- A switch on top of a machine's deck has a 4.5 mm lead that goes down through the deck. This part keeps the lead off the cut edge of the hole.
- Deck: 2 mm steel sheet, painted, with a round 12 mm hole.
- Above the deck: an aluminium track lies flat on it. Over the hole the track has a round pocket, 14 mm across and 5 mm deep, on the same axis. The lead enters the pocket by a 6 mm hole.
- Below the deck there is free room.
- Fitting: by hand from below, before the deck is mounted, and without tools. It must stay in place while the lead is threaded from above. The lead's plug is put on afterwards.
- Load: only the lead's own weight and light tugs. The lead doesn't move in service.
- Needed: 60 a year, with no budget for a mould.

Sixty a year can't pay for a mould, so this is a stock snap-in grommet, moulded in PA6. The plastic is smooth against the lead and springy enough to snap.

It goes in from below. A 14 mm flange, 1.5 mm thick, stops against the deck's underside, where there is room. The 12 mm neck is 2.5 mm long, because paint and rolling tolerance can bring the deck to about 2.3 mm. A 2 mm neck matches only the bare sheet; on the thicker deck its barb would stick in the hole and not catch. Above it a barb of 12.8 mm catches the hole's upper edge by 0.4 mm a side, and tapers to 11 mm so that it finds the hole.

A slit 4 mm wide runs through barb, neck and flange, on one side only. To pass the hole the barb closes by 0.8 mm across, which takes 0.8 × π = 2.5 mm of the slit. The whole ring gives, with a strain of about 0.02, where PA6 bears some 0.06. Slits that ended at the flange would leave two tongues, too stiff to go in by hand. Each would have to give 0.4 mm only 2.5 mm from the flange, and even a narrow strip of the 1.5 mm wall would be strained by about 1.5 × 1.5 × 0.4 / 2.5² = 0.14. The 4.5 mm lead can't slip out by the slit, and where it leans into it, it stays some 0.7 mm off the hole's edge.

The barb stands up to 4.5 mm above the deck, which leaves 0.5 mm under the pocket's roof and 0.6 mm round it. The 9 mm bore passes the 4.5 mm lead freely and leaves the neck a wall of 1.5 mm.

CAD program (CadQuery, mm):

```python
"""Deck grommet, drawn upside down: z = 0 is the deck's underside, and +z points down."""

import cadquery as cq

SKIN = 2  # the deck's bare sheet
BUSH_D = 12

grip = SKIN + 0.5  # with room for paint and rolling tolerance

bush = (
    cq.Workplane("XZ")
    .polyline([
        (9 / 2, -grip - 4),
        ((BUSH_D - 1) / 2, -grip - 4),
        ((BUSH_D + 0.8) / 2, -grip),
        (BUSH_D / 2, -grip),
        (BUSH_D / 2, 0),
        (14 / 2, 0),
        (14 / 2, 1.5),
        (9 / 2, 1.5),
    ])
    .close()
    .revolve(360, (0, 0, 0), (0, 1, 0))
)

# On one side only, and through the flange as well, so that the whole ring closes
slot = cq.Workplane("XY", origin=(0, 0, -grip - 4)).box(
    4, 14, grip + 4 + 1.5, centered=(True, False, False)
)

result = bush.cut(slot)
```
